- What it does: lets a robot's base turn almost a full circle, then stops it. A finger under the turret strikes the dog from either side and tips it 13°, until a soft buffer round it meets a wall.
- Datum: the dog's pivot, a level pin of Ø20.
- The finger's lower edge passes 80 mm above the pivot. The ring that carries the finger passes 128 mm above it, and the heads of the ring's screws, which also cross over the dog, 117 mm above it.
- The buffer, a tube of bore 33, sits with its middle 40 mm above the pivot.
- Pocket: 36 mm wide along the pin, floor 24 mm below the pivot.
- The drive can push with 29 kN at the finger, about 82 mm along the tipped dog. A crash at speed may bend it, so it must be cheap to renew.
- Indoors, in dust and splashes; 300 a year.

A round bar does the whole job, so the dog is turned from 42CrMo4 and needs one cross hole.

At Ø34 it fits the pocket with 1 mm a side and stretches the buffer by 1 mm, which holds it. The bar is bent most at the buffer: 29 kN × 42 mm = 1.2 kN m, or about 315 MPa on the solid section. That is within what this steel bears when quenched and tempered.

The top is 110 mm above the pivot. Tipped by 13° it still stands 27 mm higher than the finger's lower edge, and it clears the ring above. As it swings, its top corners rise to 111 mm at most, 6 mm under the ring's screw heads. The bottom ends 18 mm below the pivot, so its corners miss the pocket's floor as it swings.

The hole is reamed to 20.1, so the dog tips freely. It leaves 7 mm of steel on each side, where the bending is nil. Both ends are chamfered 2 mm.

CAD program (CadQuery, mm):

```python
"""Stop dog."""

import cadquery as cq

DOG_D = 34
DOG_LOW = -18
DOG_TOP = 110
DOG_PIN = 20
DOG_PLAY = 0.1
DOG_CHAMFER = 2

dog = (
    cq.Workplane("XY", origin=(0, 0, DOG_LOW))
    .circle(DOG_D / 2)
    .extrude(DOG_TOP - DOG_LOW)
    .faces("<Z or >Z")
    .edges()
    .chamfer(DOG_CHAMFER)
)

pin_hole = cq.Workplane("YZ").circle((DOG_PIN + DOG_PLAY) / 2).extrude(DOG_D, both=True)

result = dog.cut(pin_hole)
```
